In a robot vacuum's bin, a framed filter slides down into a slot. Air must pass through the filter and not round it, and the filter must stay put when the bin is tipped out. Heights are above the floor.

- Filter element: 79 x 43 mm, its lower edge at height 16.4, flush with the back of its frame.
- Space behind the frame: 2.85 mm deep at the bottom, about 3.25 mm at the top.
- Bin walls: 85.3 mm apart at height 14.8, widening to 87 mm at 62.3. The bin's cover gasket comes down to 61.3.
- The slot's rear guides cover the outer 3 to 4 mm at both sides and the lowest 3 mm.
- The filter with its frame weighs about 13 g when clean.
- The seal is glued to the back of the frame and comes out with it.
- The owner pulls it out by hand for cleaning.
- 50,000 a year.

One ring of soft foam can do both jobs if it is thicker than its space. At 4 mm it is squeezed by 29 % at the bottom and 19 % at the top. Soft polyurethane foam gives 10 kPa at a third. Even at half of that, the 540 mm² or so under the guides presses with nearly 3 N. What holds the filter is the friction of this force, on the foam behind and on the frame in front. At a coefficient of only 0.3 that is 2 x 0.3 x 2.7 = 1.6 N, against a clean filter's weight of 0.13 N. It still slides out by hand.

The outline follows the sloping walls about 0.2 mm inside them and stops at height 61.3, where the cover's gasket takes over. The lower corners are rounded.

The opening is 75.6 x 39.6 mm. The foam therefore laps 1.7 mm over the element all round and also covers the joint between element and frame.

The ring is flat and of even thickness, so a steel-rule die cuts it from sheet. Leakage through the squeezed foam must be measured.

CAD program (CadQuery, mm):

```python
"""Filter seal. It shuts the way round the filter, and grips it when the bin is tipped out.

It is drawn lying down: x runs across the bin, y is the height above the floor, and z runs from the filter's front to its back.
The frame's back lies at z = 12, where the foam begins."""

import math
import cadquery as cq

WALL = 2.8
Z_FLOOR = 10
Z_INSIDE = Z_FLOOR + WALL
BIN_Y = 45.5
BIN_WALL = 2
Z_BIN_RIM = 62.3
Z_BIN_COVER = 64.3
FILTER_T = 12
HEPA_W = 79
HEPA_H = 43
SEAL_T = 3


def bin_side(z, t=0):
    """Half the bin's width at that height, set in by t."""
    return BIN_Y - t - (Z_BIN_RIM - z) * math.tan(math.radians(1))


FILTER_SEAL_T = 4
Z_FILTER = (Z_INSIDE + BIN_WALL, Z_BIN_RIM - 0.1)

low, high = Z_FILTER[0] + 0.1, Z_BIN_COVER - SEAL_T
low_x, high_x = (bin_side(z, BIN_WALL) - 0.2 for z in (low, high))

seal = (
    cq.Workplane("XY", origin=(0, 0, FILTER_T))
    .polyline([(-low_x, low), (low_x, low), (high_x, high), (-high_x, high)])
    .close()
    .extrude(FILTER_SEAL_T)
    .edges("|Z")
    .edges("<Y")
    .fillet(BIN_WALL / 2)  # it follows the foot of the bin's wall
)

filter_element = (
    cq.Workplane("XY", origin=(0, Z_FILTER[0] + 1.6 + HEPA_H / 2, FILTER_T))
    .rect(HEPA_W - 2 * 1.7, HEPA_H - 2 * 1.7)
    .extrude(FILTER_SEAL_T)
)

result = seal.cut(filter_element)
```
